This part ties a ball nut to the carriage above it. The datum is the screw's axis and the face that the nut's flange seats on; distances run forward from that face.

- Nut: body 28 mm g6, 47 mm long; four M5 screws on a 38 mm circle, at 45°. The screw is 16 mm.
- Carriage: a flat seat 20.3 mm above the axis, in a tunnel 42 mm wide. Four M5 screws come down through 5.5 mm holes at 22 and 40 mm, ±15.5 mm. A slot at 31 mm, 8 mm wide and 2.3 mm deep, runs 28 mm across the travel.
- Floor: 25.5 mm below the axis.
- Front stop: a rubber ring, 34 mm outside and 20 inside, meets the bracket at 51 mm.

Thrust is 1,020 N both ways. A runaway puts 7.7 kN on the front end, of which about 5.5 kN passes into the carriage. The bore's height under the carriage seat must hold within 0.02 mm; sideways the bracket must be free to settle before tightening. Yearly need: 1,200.

The nut's height rests on one distance, from the carriage seat to the bore. So the block is milled from 6061-T6 bar with its top first, and the bore is cut from that top. At 28.02 mm it pilots the nut's body, whose play lets the nut sit up to 0.02 mm above or below the bore's axis.

The block is 40 mm wide, which leaves 1 mm each side in the tunnel. The screws' 5.5 mm holes set the limit: they let it settle by 0.25 mm each way. A tenon 7.96 mm wide stands in the carriage's slot. It is 26 mm long in a 28 mm slot, so it blocks the travel but lets the bracket move across.

In a runaway, four M5 at 5 kN each hold about 3 kN by friction. The tenon takes the other 2.5 kN on 18 x 1.7 mm, or 82 MPa.

The bore stops at 47.5 mm, just past the nut. The 3.5 mm wall that is left, with an 18 mm hole for the screw, gives the rubber ring a face to land on.

The model, in FreeCAD:

```python
"""Nut bracket, drawn lying down: x across the travel, y up, z along the travel.

The screw's axis is at x = 0, y = 37. The nut's flange seats on z = 0, and the block runs forward from there to z = -51.
"""

import math
import FreeCAD as App
import Part
from FreeCAD import Vector

PITCH = {3: 0.5, 4: 0.7, 5: 0.8, 6: 1.0}
CORE = {3: 2.5, 4: 3.3, 5: 4.2, 6: 5.0}
DRILL_POINT = 140
RUN_OUT = 3  # pitches of drilled hole under a blind thread
LEAD_IN = 0.5
SCREW_H = 37
SCREW_ROOM = 18  # the hole wherever the screw passes a wall
NUT_FLATS = 40
NUT_PCD = 38
BRACKET_W, BRACKET_L, BRACKET_LOW, BRACKET_BORE, BRACKET_SEAT = 40, 51, 18, 28.02, 47.5  # the H7 bore pilots the nut's g6 body
BRACKET_Y, BRACKET_SCREWS, BRACKET_THREAD, NUT_THREAD = 15.5, (22, 40), 10, 13
TENON_W = 8
TENON_L = 26
TENON_H = 2
TENON_FIT = 0.04
TENON_EDGE = 0.3
TENON_X = -sum(BRACKET_SCREWS) / 2
FLAT_GAP = 0.3
FLAT_H = SCREW_H + NUT_FLATS / 2
TUNNEL_H = FLAT_H + FLAT_GAP


def both(*spots):
    """Each spot, and its mirror image across the first coordinate."""
    return [(side * a, b) for a, b in spots for side in (-1, 1)]


def rows(xs, y):
    return [(x, side * y) for side in (-1, 1) for x in xs]


def square(pcd, centre=0):
    """Four spots at 45 degrees on a pitch circle about (0, centre)."""
    half = pcd / 2 * math.cos(math.radians(45))
    return both((half, centre - half), (half, centre + half))


BRACKET_SPOTS = rows([-x for x in BRACKET_SCREWS], BRACKET_Y)


def point(d):
    """The length of a drill's point."""
    return d / 2 / math.tan(math.radians(DRILL_POINT / 2))


def drill_depth(m, deep):
    return deep + RUN_OUT * PITCH[m]


def tapped(m, deep, locations, into):
    """A blind thread at each location, over its tap drill."""
    end = drill_depth(m, deep)
    tools = []
    for p in locations:
        tools += [
            Part.makeCylinder(m / 2, deep, p, into),
            Part.makeCylinder(CORE[m] / 2, end, p, into),
            Part.makeCone(CORE[m] / 2, 0, point(CORE[m]), p + into * end, into),
        ]
    return tools


def drilled(d, deep, p, into):
    return Part.makeCylinder(d / 2, deep, p, into)


def bored(d, deep, p, into, edge=LEAD_IN):
    """A seat with a lead-in."""
    return [
        Part.makeCone(d / 2 + edge, d / 2, edge, p, into),
        Part.makeCylinder(d / 2, deep, p, into),
    ]


def level(h, spots):
    """Points on the face of a lying block that looks up at height h; spots on it are (station, across)."""
    return [Vector(across, h, station) for station, across in spots]


forward = Vector(0, 0, -1)
down = Vector(0, -1, 0)

block = Part.makeBox(BRACKET_W, TUNNEL_H - BRACKET_LOW, BRACKET_L, Vector(-BRACKET_W / 2, BRACKET_LOW, -BRACKET_L))

r = (TENON_W - TENON_FIT) / 2
s = TENON_L / 2 - r
a, b, c, d, e, f = level(TUNNEL_H, [
    (TENON_X - r, -s),
    (TENON_X - r, s),
    (TENON_X, s + r),
    (TENON_X + r, s),
    (TENON_X + r, -s),
    (TENON_X, -s - r),
])
slot = Part.Wire([
    Part.LineSegment(a, b).toShape(),
    Part.Arc(b, c, d).toShape(),
    Part.LineSegment(d, e).toShape(),
    Part.Arc(e, f, a).toShape(),
])
tenon = Part.Face(slot).extrude(Vector(0, TENON_H, 0))
top = [edge for edge in tenon.Edges if edge.CenterOfMass.y > TUNNEL_H + TENON_H - 0.01]
tenon = tenon.makeChamfer(TENON_EDGE, top)

bracket = block.fuse(tenon).removeSplitter()

# the closed end meets the front bumper
screw = Vector(0, SCREW_H, 0)
holes = bored(BRACKET_BORE, BRACKET_SEAT, screw, forward)
holes.append(drilled(SCREW_ROOM, BRACKET_L, screw, forward))
holes += tapped(5, NUT_THREAD, [Vector(x, y, 0) for x, y in square(NUT_PCD, SCREW_H)], forward)
holes += tapped(5, BRACKET_THREAD, level(TUNNEL_H, BRACKET_SPOTS), down)
for hole in holes:
    bracket = bracket.cut(hole)

result = bracket.removeSplitter()
Part.show(result)
```
